In a transformer coil, cooling air rises between an earthed copper screen and the outer winding. Something has to hold that gap open while the winding is pulled tight over it.

- The coil is rectangular with rounded corners. The screen's corners have an outside radius of 26.3 mm and turn through 90 degrees.
- The gap should be 7 to 9 mm: less chokes the air, and more brings neighbouring coils too close.
- The winding is 280 mm high, of flat copper strip 10 mm wide, and shouldn't be kinked.
- The winding is on a 380 V three-phase supply and the screen is earthed.
- It runs at about 150 °C for years, can reach 180 °C before the transformer is switched off, and is varnished in place.
- Each coil has four corners, which makes 3,600 corners a year.

Strip wound under tension on a rectangular coil presses at the corners and hardly at all on the flats. So I support only the corners and leave all four flats open for air.

The stick is a quarter ring in section. Its inside fits the screen's 26.3 mm radius and its outside has 34.3 mm, which makes an 8 mm duct. The strip bends round a smooth curve and finds no edge to kink on.

Its section is the same all along, so it can be sawn from a pultruded profile of glass-reinforced plastic. At 3,600 a year that means one bought profile and one saw stop. The material insulates and is stiff along the stick. The resin grade has to be rated for 180 °C.

I cut it 300 mm long, 10 mm beyond the winding at each end, so the outermost turns are supported as well as the middle ones.

The part in FreeCAD (millimetres):

```python
"""Outer duct stick."""

import FreeCAD as App
import Part
from FreeCAD import Vector

FOIL = 0.3
SECONDARY = (4, 15)
BARRIER = (23, 25)
SCREEN = (25, 25 + FOIL)
WINDING_H = 280
RING_H = 10
CORNER = 1
COIL_H = WINDING_H + 2 * RING_H
DUCT = BARRIER[0] - SECONDARY[1]
layer = SCREEN

r_in = CORNER + layer[1]
base = Vector(0, 0, -COIL_H / 2)
axis = Vector(0, 0, 1)

stick = Part.makeCylinder(r_in + DUCT, COIL_H, base, axis, 90)
stick = stick.cut(Part.makeCylinder(r_in, COIL_H, base, axis))

result = stick
Part.show(result)
```
